A plasma matching box needs a fixed series inductance of 1.15 µH at 13.56 MHz. It carries 22.4 A all day, and one end reaches 3.2 kV peak.

Right-handed axes from the first terminal's screw centre, y up from the base:
- Terminals: two flat copper tabs facing up, each with an M4 thread, at (0, 0, 0) and (84, 0, -88).
- Two capacitors, 64 mm in diameter, lie along x with their axes 41 mm below the terminals, at z 37.5 and z -125.5. The coil hangs between them.
- The earthed base is 87 mm below the terminals and the lid 35 mm above. Keep 8 mm from both.
- The terminals may be 1.5 mm closer or farther apart along x.
- A fan blows 23 m³/h along x, at up to 60 °C. The coil should stay below 120 °C.
- Quantity: 400 a year.

At 13.56 MHz current uses about 0.02 mm of copper surface, so a solid bar would carry no more than a tube. The coil is wound from soft 8 mm copper tube with a 1 mm wall and silver plated.

Six turns at 30 mm mean radius and 14 mm pitch give 30² × 6²/(229 × 30 + 254 × 84) = 1.15 µH. The 68 mm outside leaves 16 mm to each capacitor, and 6 mm between turns lets the air through. Surface resistance is about 43 milliohm, so the loss is at least 22.4² × 0.043 = 22 W; the temperature is to be tested.

Both tails leave the top of the coil as tangents, on opposite sides, which makes the winding left-handed. Their ends are pressed flat, 2 mm thick and 12 mm wide, and pierced 4.5 mm for M4, so no terminal is soldered on. The turns flex to take up the 1.5 mm. A 2 mm hole in each tail drains the plating bath.

The model, in CadQuery:

```python
"""Coil. The origin is on its axis, where the first turn starts; the first terminal's screw centre is at (0, 29, 44)."""

from math import pi
import cadquery as cq

X, Y, Z = cq.Vector(1, 0, 0), cq.Vector(0, 1, 0), cq.Vector(0, 0, 1)
CLEAR = {2: 2.4, 3: 3.4, 4: 4.5, 5: 5.5, 6: 6.6}
SHEET = 2
TUBE, TUBE_WALL, COIL_R, COIL_PITCH, COIL_TURNS = 8, 1, 30, 14, 6  # 1.15 uH
COIL_TAIL, COIL_FLAT, COIL_EYE, COIL_DRAIN = 52, 18, 8, 33


def hole(d, place, depth=SHEET):
    return cq.Workplane("XZ", origin=place.toTuple()).circle(d / 2).extrude(depth, both=True)


def flat_end(tip, inward, d, thick, wide, long, across=Y):
    """A rod's or tube's end pressed flat; it is round again 1.2 d further on."""
    plane = cq.Plane(tip, across, inward)
    flat = cq.Workplane(plane).rect(thick, wide).extrude(long)
    neck = (
        cq.Workplane(plane)
        .workplane(offset=long)
        .rect(thick, wide)
        .workplane(offset=1.2 * d)
        .circle(d / 2)
        .loft()
    )
    return flat.union(neck)


start = Y * COIL_R
end = start + X * (COIL_PITCH * COIL_TURNS)
straight = COIL_TAIL - COIL_FLAT - 1.2 * TUBE
turn = cq.Wire.makeHelix(COIL_PITCH, COIL_PITCH, COIL_R, lefthand=True).moved(cq.Plane.named("YZ").location)
one_turn = (
    cq.Workplane(cq.Plane(start, Y, Z * -1))
    .circle(TUBE / 2)
    .circle(TUBE / 2 - TUBE_WALL)
    .sweep(cq.Workplane(obj=turn), isFrenet=True)
)

coil = one_turn
for i in range(1, COIL_TURNS):
    coil = coil.union(one_turn.translate((COIL_PITCH * i, 0, 0)))

for root, way in ((start, Z), (end, Z * -1)):
    tail = (
        cq.Workplane(cq.Plane(root, Y, way))
        .circle(TUBE / 2)
        .circle(TUBE / 2 - TUBE_WALL)
        .extrude(straight)
    )
    tip = flat_end(
        root + way * COIL_TAIL, way * -1, TUBE, 2 * TUBE_WALL, pi * (TUBE - TUBE_WALL) / 2 + TUBE_WALL, COIL_FLAT
    )
    coil = (
        coil.union(tail)
        .union(tip)
        .cut(hole(CLEAR[4], root + way * (COIL_TAIL - COIL_EYE)))
        .cut(hole(2, root + way * (COIL_TAIL - COIL_DRAIN), TUBE))  # drains the plating bath
    )

result = coil
```
